Eight ultrasonic sensors look out through the plastic skin of a cleaning robot. Each needs a mount that holds it without screws and keeps the skin's vibration away from it. The skin is 3 mm thick and has a 24 mm hole. At the four front sensors it bends round the robot's corners, to a radius of 159 mm. The sensor is 20 mm across for 9.5 mm behind its face, then steps out to 22 mm; it is pushed in from inside, and its face should stand 1.5 mm outside the skin. The mount is seen from outside and gets wiped with cleaning agents. With eight to a machine, 16,000 are needed a year.

An ultrasonic sensor that touches a hard shell makes it ring and then hears that ringing, so only rubber should lie between them. EPDM stands up to cleaning agents, and a compression mould suits a small ring with an undercut, because the soft barb can be squeezed out of the cavity once the core is drawn.

The bore is 19.4 mm and grips the 20 mm sensor. The sensor's step comes to rest against the inner end, 8 mm behind the skin's outer face, which sets its face at the right depth.

Outside, a 36 mm flange covers the hole's edge. It is 1.8 mm thick at its root, so the sensor's face lies 0.3 mm below it. Behind the skin a barb of 26 mm snaps through the 24 mm hole; its slope leads it in. The groove between flange and barb is 3.3 mm wide for the 3 mm wall. Once the sensor is in, it backs the barb and makes it hard to pull out.

A flange that is flat underneath wouldn't follow the front corners: 18 mm from the middle the skin has fallen away by 18² / (2 x 159) = 1.0 mm, and dirt would gather in that gap. So the flange slopes back toward the skin. Its free rim lies 1.5 mm behind its root and is bent against the skin all round when the mount snaps in, by 1.5 - 1.0 = 0.5 mm where the skin falls away most. The flange is held down while the sensor is pushed in; the sensor then swells the mount tight in its hole, so the bent flange doesn't draw it out by the groove's 0.3 mm of play.

CAD program (OpenSCAD, mm):

```openscad
// Sonar bezel. A rubber grommet that keeps the shell's ringing from the sensor.

$fn = 96;

SONAR_HOLE = 24;

r = SONAR_HOLE / 2;

// the flange is drawn free; the skin bends its rim forward
rotate_extrude()
    polygon([
        [9.7, -8], [r, -8], [r + 1, -3.3], [r, -3.3], [r, 0],
        [18, -1.5], [17, 0.3], [r, 1.8], [9.7, 1.8]
    ]);
```
